We need the pulley for a belt-driven generator that should turn at about 3,000 rpm. The engine runs at 3,600 rpm with an 80 mm pitch pulley, and the belt is one XPA. The generator takes 7.4 N·m.

Zero is the shoulder on the generator's shaft. The shaft is 19 mm in diameter and 58 mm long from there, with a 6 mm key 40 mm long centred at 30 mm, and an M10 thread in its end for a bolt and a 40 mm washer. The belt's mid-plane is at 49 mm. The pulley is fitted to the generator first, and must then pass through a 114 mm hole. The belt case is dry but hot and dusty. 150 a year.

The speeds give the diameter: 3,600 x 80 / 95 is 3,030 rpm. The groove's angle is 34°, as ISO 4183 asks on a pulley of this section up to 118 mm; at 36° the belt would bear unevenly on its flanks and wear. The groove is 11 mm wide at the 95 mm pitch diameter, so the rim comes to 100.6 mm, which passes the 114 mm hole.

The belt runs well out from the shoulder, so the pulley is a long hub with a narrow rim: 36 mm in diameter and 60 mm long, the rim 18 mm wide and centred at 49 mm. The hub seats on the shoulder and ends 2 mm past the shaft, so the end washer clamps the pulley and not the shaft.

In 6061-T6 it is about 0.4 kg, against 1 kg in iron. The key sees 780 N, roughly 9 MPa on the keyway's side, so aluminium would hold there. But the 0.6 kg it saves is only 6 N, on a shaft that the belt pulls with at least 156 N, and in this case the dust on the belt would soon wear a bare aluminium groove hollow. So the pulley is cast iron, blackened against rust. At 150 a year I turn it from continuously cast bar and broach the keyway; a casting pattern isn't worth having.

The model, in build123d:

```python
"""Generator pulley, of cast iron."""

import math
from functools import cache
from build123d import *

PLATE = 6
KEY_W = 8
KEY_OVER = 3.3
SMALL_KEY = (6, 3.5, 2.8)  # width and height, depth in the shaft, depth in the hub
GENERATOR = (-542, 95, 825)
GENERATOR_SHAFT = 19
XPA = (12.7, 11, 10)  # ISO 4184: top width, pitch width, height
GENERATOR_BELT = (-598, 80, 95, XPA)
GROOVE_ANGLE = 34  # ISO 4183, for this section up to a pitch diameter of 118
PULLEY_W = 18
GENERATOR_PULLEY_L = 60
CUT = Mode.SUBTRACT


def tan(a):
    return math.tan(math.radians(a))


def span(pair):
    return pair[1] - pair[0]


def middle(pair):
    return (pair[0] + pair[1]) / 2


def outline(points, plane=Plane.XY):
    """A closed outline; a corner (u, v, r) is rounded."""
    with BuildSketch(plane) as sketch:
        Polygon(*[p[:2] for p in points], align=None)
        for u, v, r in (p for p in points if len(p) > 2 and p[2]):
            fillet(sketch.vertices().sort_by_distance((u, v, 0))[0], r)
    return sketch.sketch


def spin(points, mode=Mode.ADD):
    """Revolves a half section of (r, z) about z."""
    revolve(outline(points, Plane.XZ), Axis.Z, mode=mode)


def block(x, y, z, r=0, along=Axis.Z, mode=Mode.ADD):
    """A box between pairs of coordinates, its edges along one axis rounded."""
    with BuildPart() as box:
        with Locations((middle(x), middle(y), middle(z))):
            Box(abs(span(x)), abs(span(y)), abs(span(z)))
        if r:
            fillet(box.edges().filter_by(along), r)
    add(box.part, mode=mode)


def keyway(bore, width=KEY_W, over=KEY_OVER, side=1):
    """Broached keyway toward +x, or with side = -1 toward -x."""
    block((0, side * (bore / 2 + over)), (-width / 2, width / 2), (-200, 200), mode=CUT)


def groove(pitch_d, section, z):
    """Corners of a V groove at z, from its low side."""
    top, width, h = section
    rim, floor = (top - width) / 2 / tan(GROOVE_ANGLE / 2), h
    slope = tan(GROOVE_ANGLE / 2)
    half = [(pitch_d / 2 + rim, width / 2 + rim * slope), (pitch_d / 2 + rim - floor - 2, width / 2 + (rim - floor - 2) * slope)]
    return [(r, z - w) for r, w in half] + [(r, z + w) for r, w in half[::-1]]


GENERATOR_PULLEY_X = GENERATOR[0] - PLATE - 1


@cache
def make_generator_pulley():
    z = GENERATOR_PULLEY_X - GENERATOR_BELT[0]
    vee = groove(*GENERATOR_BELT[2:], z)
    rim, hub, r, lo, hi, end = vee[0][0], 18, GENERATOR_SHAFT / 2, z - PULLEY_W / 2, z + PULLEY_W / 2, GENERATOR_PULLEY_L
    with BuildPart() as wheel:
        spin([(r + 0.8, 0), (hub, 0), (hub, lo), (rim, lo), *vee, (rim, hi), (hub, hi), (hub, end), (r + 0.8, end), (r, end - 0.8), (r, 0.8)])
        keyway(GENERATOR_SHAFT, *SMALL_KEY[::2])
    return wheel.part


result = make_generator_pulley()
```
